Cover for the front of a three-jaw gripper. It keeps the cam and jaws from falling out when the body is turned over during assembly, and covers the middle in use. Datum: the body's front face and axis.
- Seat: recess 18 mm across, 0.5 mm deep.
- Fixing: three M2 countersunk screws, ISO 7046, head 3.8 mm, on a 12.5 mm circle midway between the jaws. The tapped holes have 90° countersinks 4.4 mm wide.
- Jaws, 120° apart: necks 4.98 mm wide pass up through the cover and slide radially; their inner ends come in to radius 5.
- Below: the cam rises to 0.35 mm under the recess floor.
- Fingers may pass close above the face, so nothing may stand up by more than 0.3 mm.
- Only the weight of the loose pieces rests on it. 3,000 a year.

With almost no load, 0.5 mm sheet is enough and fills the recess exactly. 304 strip stays clean without a coating, and a progressive die pierces, dimples and blanks it.

The disc is 17.85 mm across. Three notches 5.3 mm wide give each jaw's neck 0.16 mm a side. They start at radius 3.6, inside the jaws' closed position, and leave necks of about 3.8 mm between the centre and the three screw lobes.

The screws set the one formed feature. The cone of an M2 head is 0.9 mm high, too deep for a countersink in 0.5 mm sheet. So each seat is pressed down 0.5 mm into the body's own countersink, then finished with a drill to a 2.5 mm hole and a 90° cone 4.2 mm wide. The heads end 0.1 mm above the face, and the dimples keep the plate from turning against the jaws.

The model, in OpenSCAD:

```openscad
// End plate. z = 0 is its underside, on the recess floor, 0.5 mm below the body's front face.

$fn = 96;

JAW_ANGLES = [270, 30, 150];
MOUNT_ANGLES = [90, 210, 330];
ARM_ANGLES = [0, 120, 240];  // on the cam and the end plate, from the first jaw
RECESS_D = 18;
PLATE_T = 0.5;
PLATE_D = RECESS_D - 0.15;
NOTCH_W = 5.3;
NOTCH_R = 3.6;
NOTCH_CORNER = 0.25;
SCREW_PCD = 12.5;
DIMPLE_D = 4.2;
DIMPLE_H = 0.5;  // pressed seats; each carries its screw's cone down to the hole
PLATE_HOLE_D = 2.5;
DIMPLE_FLOOR_D = DIMPLE_D - 2 * DIMPLE_H;
eps = 0.01;

module at_plate_holes() {
    for (a = MOUNT_ANGLES)
        rotate([0, 0, a - JAW_ANGLES[0]])
            translate([SCREW_PCD / 2, 0, 0])
                children();
}

// A rounded slot that starts at NOTCH_R and runs out along x.
module notch() {
    translate([NOTCH_R, -NOTCH_W / 2])
        offset(r = NOTCH_CORNER)
            offset(delta = -NOTCH_CORNER)
                square([PLATE_D, NOTCH_W]);
}

// A disc with a notch for each jaw; the first notch points along x.
module plate_outline() {
    offset(r = NOTCH_CORNER)
        offset(delta = -NOTCH_CORNER)
            difference() {
                circle(d = PLATE_D, $fn = 192);
                for (a = ARM_ANGLES)
                    rotate(a) notch();
            }
}

// The 45 degree cone runs on into the plate by eps.
module dimple() {
    translate([0, 0, -DIMPLE_H])
        cylinder(h = DIMPLE_H + eps, r1 = DIMPLE_FLOOR_D / 2, r2 = DIMPLE_D / 2 + eps);
}

// Through hole with a 90 degree countersink from the top face.
module countersunk_hole() {
    sink_h = (DIMPLE_D - PLATE_HOLE_D) / 2;
    translate([0, 0, -DIMPLE_H - eps])
        cylinder(h = DIMPLE_H + PLATE_T + 2 * eps, d = PLATE_HOLE_D);
    translate([0, 0, PLATE_T - sink_h])
        cylinder(h = sink_h + eps, r1 = PLATE_HOLE_D / 2, r2 = DIMPLE_D / 2 + eps);
}

module plate() {
    difference() {
        union() {
            linear_extrude(height = PLATE_T) plate_outline();
            at_plate_holes() dimple();
        }
        at_plate_holes() countersunk_hole();
    }
}

plate();
```
